- The fixed half of a folding joint in a drone's arm. 8,000 a year.
- Datum: the arm's axis abreast of the hinge pin; x outward, y toward the pin.
- Inboard: a 40 mm aluminium tube ends at x = -16. A collar on that tube ends at x = -70.5.
- Pin: a vertical M5 bolt at (0, 24). The moving half's knuckle on it is 16 mm high, with a 6.5 mm radius.
- Open for flight: the moving half's round flange, 47.4 mm across, butts at x = 33. A union nut, M50 × 2, pulls it there and needs 18 mm of thread back from that face.
- Folded: the arm must stop at 130°.
- Cables pass through the middle, in a rubber bush made for a 30 mm hole in a 2.5 mm wall.
- Opposite the pin: a spare lug that takes an M3 × 8 screw from above, at (3, -28), with its head seated 15 mm above the axis.
- Load: 156 N up, 376 mm outboard of the pin. Outdoors, in spray.

Tube seat, hinge ears, fold stop and threaded nose meet within 103 mm, and 8,000 a year repays a die. So it is one A380 casting, with only the working faces machined.

The tube seat is 54 mm long and bored to 40.1 mm for adhesive. It is relieved in the middle, so the tube bears on two lands, and six rivet holes back up the bond. The casting leaves stock here and on the nose, which is turned and threaded M50 × 2 over 18 mm.

The ears are about 49 mm tall overall, with a slot just over 16 mm for the knuckle. The pin's hole is reamed to 5.03 mm, a close fit on the bolt. A sloping face on the ears meets the folded half at 130°. It runs straight on into the slot: if it ended 0.9 mm short, the corner left there would stand 0.5 mm into the moving half's path and stop the arm at about 127°. Shallow pockets thin the ears' thick spots. Behind the nose, a 2.5 mm web with a 30 mm hole takes the cable bush.

The part in CadQuery (millimetres):

```python
"""Hinge socket."""

import math
import cadquery as cq

SIDES = (1, -1)


def sin(degrees):
    return math.sin(math.radians(degrees))


def cos(degrees):
    return math.cos(math.radians(degrees))


def tan(degrees):
    return math.tan(math.radians(degrees))


LEAD_IN = 0.5
PITCH = {3: 0.5, 4: 0.7, 5: 0.8, 6: 1}
TUBE_SEAT = 40.1
INNER_X, INNER_LENGTH = 104, 212
PIN_X, PIN_Y, PIN_BORE, FOLD = 332, 24, 5.03, 130
COLLAR_X, COLLAR_R, FLANGE_R = 262, 23.2, 24.4
RIVET_XS, RIVET_D = (277, 307), 3
KNUCKLE_R, TONGUE_H, EAR_H, SPARE_LUG = 6.5, 16, 24.8, (335, -28)
LOCK_D = 50
SLEEVE_X = 343
JOINT_X = 365
BUTT_R = 23.7
CABLE_BORE = 30
BUNG_SEAT = 2.5


def doubled(half):
    """An upper half, completed about y = 0."""
    return [*half, *((x, -y) for x, y in half[::-1] if y)]


def drawn_in(corners, inset):
    """A counterclockwise polygon's corners, with every side moved inward by inset."""
    points = []
    for before, corner, after in zip([corners[-1], *corners], corners, [*corners[1:], corners[0]]):
        a, b = (cq.Vector(p[1] - q[1], q[0] - p[0], 0).normalized() for p, q in ((before, corner), (corner, after)))
        shift = (a + b) * (inset / (1 + a.dot(b)))
        points.append((corner[0] + shift.x, corner[1] + shift.y))
    return points


def turned(profile):
    """A section of (x, radius), turned about X."""
    return cq.Workplane("XY").polyline(profile).close().revolve(360, (0, 0, 0), (1, 0, 0))


SOCKET_FROM, SOCKET_TO, NOSE_FROM, NOSE_TO = COLLAR_X - PIN_X, INNER_X + INNER_LENGTH - PIN_X, SLEEVE_X - PIN_X, JOINT_X - PIN_X
LUG_X0, STOCK = SPARE_LUG[0] - PIN_X, 0.4
SEAT_RELIEF, SEAT_RELIEF_R = (RIVET_XS[0] + 4 - PIN_X, RIVET_XS[1] - 4 - PIN_X), 21.4  # the tube bears on two lands
EAR_POCKETS = [[(-11, 21), (-6.5, 21), (-6.5, 30.5), (-10.5, 32.5)], [(-11, 13), (-4, 13), (-4, 17.5), (-11, 19)], [(-2, 13), (6.5, 13), (6.5, 19), (-2, 17.5)]]


def fold_stop(reach):
    """A point of the line on which the folded tongue lies."""
    back = PIN_Y - BUTT_R - 0.03
    return reach * cos(FOLD) + back * sin(FOLD), PIN_Y + reach * sin(FOLD) - back * cos(FOLD)


def make_ears():
    near, far = fold_stop(11), fold_stop(14.5)  # the stop's face runs on into the slot, and leaves no corner in the tongue's way
    comb = [(-1, EAR_H), (0, EAR_H), (40, EAR_H - 0.4)]
    for z in (19.8, 13):
        comb += [(40, z + 1.7), (0, z + 1.2), (0, z - 1.2), (40, z - 1.7)]
    ribs = cq.Workplane("YZ").polyline(doubled(comb)).close().extrude(20, both=True)
    return (
        cq.Workplane("XY")
        .polyline([(-13, 0), (-12.2, far[1]), far, near, (4, PIN_Y + 7.5), (8.2, PIN_Y + 3), (9, 0)])
        .close()
        .extrude(EAR_H, both=True)
        .intersect(ribs)
    )


def make_lug():
    length = 4.5 - SPARE_LUG[1]
    inset = length * tan(0.8)
    root = cq.Sketch().rect(6.6, 30.8).vertices().fillet(1.5)
    tip = cq.Sketch().rect(6.6 - 2 * inset, 30.8 - 2 * inset).vertices().fillet(1.5 - inset)
    return cq.Workplane("XZ", origin=(LUG_X0, 0, 0)).placeSketch(root, tip.moved(cq.Location(cq.Vector(0, 0, length)))).loft()


def make_hinge_socket():
    slot, back, end, web = TONGUE_H / 2 + 0.1, -KNUCKLE_R - 0.3, NOSE_TO + STOCK, SOCKET_TO + BUNG_SEAT
    r, (relief_from, relief_to) = TUBE_SEAT / 2, SEAT_RELIEF

    body = turned([
        (SOCKET_FROM, 0), (SOCKET_FROM, COLLAR_R - 0.5), (SOCKET_FROM + 0.5, COLLAR_R), (-9, COLLAR_R), (-6, FLANGE_R),
        (NOSE_FROM, FLANGE_R), (NOSE_FROM + 1, LOCK_D / 2), (NOSE_TO - 1.2, LOCK_D / 2), (NOSE_TO, LOCK_D / 2 - 1.2), (NOSE_TO, 0),
    ])
    body = body.union(make_ears()).union(make_lug())
    for side in SIDES:
        boss = cq.Workplane("XY", origin=(sum(RIVET_XS) / 2 - PIN_X, 0, side * (COLLAR_R - 0.5))).circle(4.5).extrude(1.3, both=True)
        body = body.union(boss)

    # tube seat, cable bore and nose bore
    body = body.cut(turned([
        (SOCKET_FROM, 0), (SOCKET_FROM, r + LEAD_IN), (SOCKET_FROM + LEAD_IN, r),
        (relief_from, r), (relief_from, SEAT_RELIEF_R), (relief_to, SEAT_RELIEF_R), (relief_to, r),
        (SOCKET_TO, r), (SOCKET_TO, CABLE_BORE / 2), (web, CABLE_BORE / 2 + 0.1),
        (web, 20), (web + 5, 21.2), (end, 21.7), (end, 0),
    ]))

    # slot for the tongue
    length, growth = end + 1 - back, 25 * tan(0.6)
    body = body.cut(
        cq.Workplane("XZ", origin=(back + length / 2, 15, 0))
        .rect(length, 2 * slot)
        .workplane(offset=-25)
        .rect(length + 2 * growth, 2 * (slot + growth))
        .loft()
    )

    for pocket in EAR_POCKETS:
        for side in SIDES:
            body = body.cut(
                cq.Workplane("XY", origin=(0, 0, side * EAR_H))
                .polyline(pocket)
                .close()
                .workplane(offset=-2 * side)
                .polyline(drawn_in(pocket, 2 * tan(10)))
                .close()
                .loft()
            )

    # rivet holes
    rivets = [(x - PIN_X, 0) for x in RIVET_XS]
    body = body.cut(cq.Workplane("XY").pushPoints(rivets).circle((RIVET_D + 0.1) / 2).extrude(COLLAR_R + 1))
    body = body.cut(cq.Workplane("XZ").pushPoints(rivets).circle((RIVET_D + 0.1) / 2).extrude(COLLAR_R + 1, both=True))

    # pin bore
    body = body.cut(cq.Workplane("XY").center(0, PIN_Y).circle(PIN_BORE / 2).extrude(EAR_H + 1, both=True))

    # tapped hole in the spare lug
    d, depth = 3, 9
    core, bottom = (d - PITCH[d]) / 2, depth + 2 * PITCH[d]
    return body.cut(
        cq.Workplane("XZ", origin=(LUG_X0, SPARE_LUG[1], 15))
        .polyline([(0, 1), (d / 2, 1), (d / 2, -depth), (core, -depth), (core, -bottom), (0, -bottom - core / tan(59))])
        .close()
        .revolve(360, (0, 0, 0), (0, 1, 0))
    )


result = make_hinge_socket()
```
